The driven end of a 3 m concrete auger needs a shaft. The auger's core is a steel tube, 76.1 mm outside with a 3 mm wall.

Distances are from the tube's end face, outward. A flanged bearing for a 25 mm shaft has its inner ring from 14.2 to 48.3 mm, locked by its own grub screws. An end plate with a 42 mm hole stands from 50 to 58 mm. The coupling's hub, with a 25 mm bore and a keyway for an 8 × 7 × 28 key to DIN 6885, sits from 61 to 96 mm. The shaft must end by 96.5 mm, where the coupling's spider begins.

Torque is 150 N m, 230 at peak, at 250 rpm. The parts near the tube run in wet concrete. We need 60 a year.

One turned piece of S355 does the whole job, and it welds to the tube without special care.

A plug, 20 mm long, enters the tube's bore and keeps the shaft in line while it is welded. An ordinary tube's bore strays by up to 1.4 mm either way from its nominal 70.1 mm, so a plug of one size might jam or sit loose. Each plug is therefore turned to 0.3 mm less than the narrowest bore measured in its own tube's end, and the two are marked as a pair. The model takes that bore as `AUGER_BORE`; at the nominal one, which it shows, the plug is 69.8 mm. A welded tube also has a seam inside, and we ask the tube's designer to have it ground flush for the first 25 mm, before the bore is measured. Next to the plug an 8 mm collar matches the tube's 76.1 mm outside.

The shaft steps to 34 mm as far as 13.2 mm, which stays 1 mm short of the bearing's ring. From there to the end at 96 mm it is 24.98 mm, so bearing and coupling both slide on from outside.

At peak torque the 25 mm section twists to 16 × 230 000 / (π × 25³) = 75 MPa. The milled keyway is 8 mm wide, 28 long and 4 deep, centred in the coupling's hub. At its sides 3.3 mm of that depth bears, so they are pressed with 18.4 kN / (20 × 3.3 mm²) = 279 MPa at peak, below the yield of 325 that S355 has in the 80 mm bar this piece is turned from.

The model, in CadQuery:

```python
"""Auger hub."""

import cadquery as cq

HEAD_L = 3020
HEAD_CAP_T = 15
END_T = 8
HEAD_END = HEAD_L / 2 + HEAD_CAP_T
AUGER_TUBE = 76.1
AUGER_WALL = 3
AUGER_BORE = AUGER_TUBE - 2 * AUGER_WALL  # nominal; for each hub, put in the narrowest bore measured in its own tube's end
AUGER_L = 2950
AUGER_PLUG = 20
AUGER_COLLAR = 8
COUPLING_HUB = 35
COUPLING_AT = 3
AUGER_KEY_W = 8
AUGER_KEY_H = 7
AUGER_KEY_L = 28
AUGER_KEY_X = 8.5
UCFL205_TOP, UCFL205_SHAFT = 35.8, 24.98  # the auger's bearing unit


def auger_end(shoulder, length):
    """Its plug is welded into the tube; the shaft runs in a bearing unit."""
    plug = cq.Workplane("XY").circle((AUGER_BORE - 0.3) / 2).extrude(-AUGER_PLUG).faces("<Z").edges().chamfer(1)
    collar = cq.Workplane("XY").circle(AUGER_TUBE / 2).extrude(AUGER_COLLAR).faces(">Z").edges().chamfer(2)
    step = cq.Workplane("XY").circle(34 / 2).extrude(shoulder).faces(">Z").edges().chamfer(1)
    shaft = cq.Workplane("XY").circle(UCFL205_SHAFT / 2).extrude(length).faces(">Z").edges().chamfer(1)
    return plug.union(collar).union(step).union(shaft)


plate = HEAD_END - AUGER_L / 2
length = plate + END_T + COUPLING_AT + COUPLING_HUB
keyway = (
    cq.Workplane("YZ", origin=(AUGER_KEY_X, 0, length - COUPLING_HUB / 2))
    .slot2D(AUGER_KEY_L, AUGER_KEY_W, 90)
    .extrude(AUGER_KEY_H)
)
hub = auger_end(plate - UCFL205_TOP - 1, length).cut(keyway)

result = hub
```
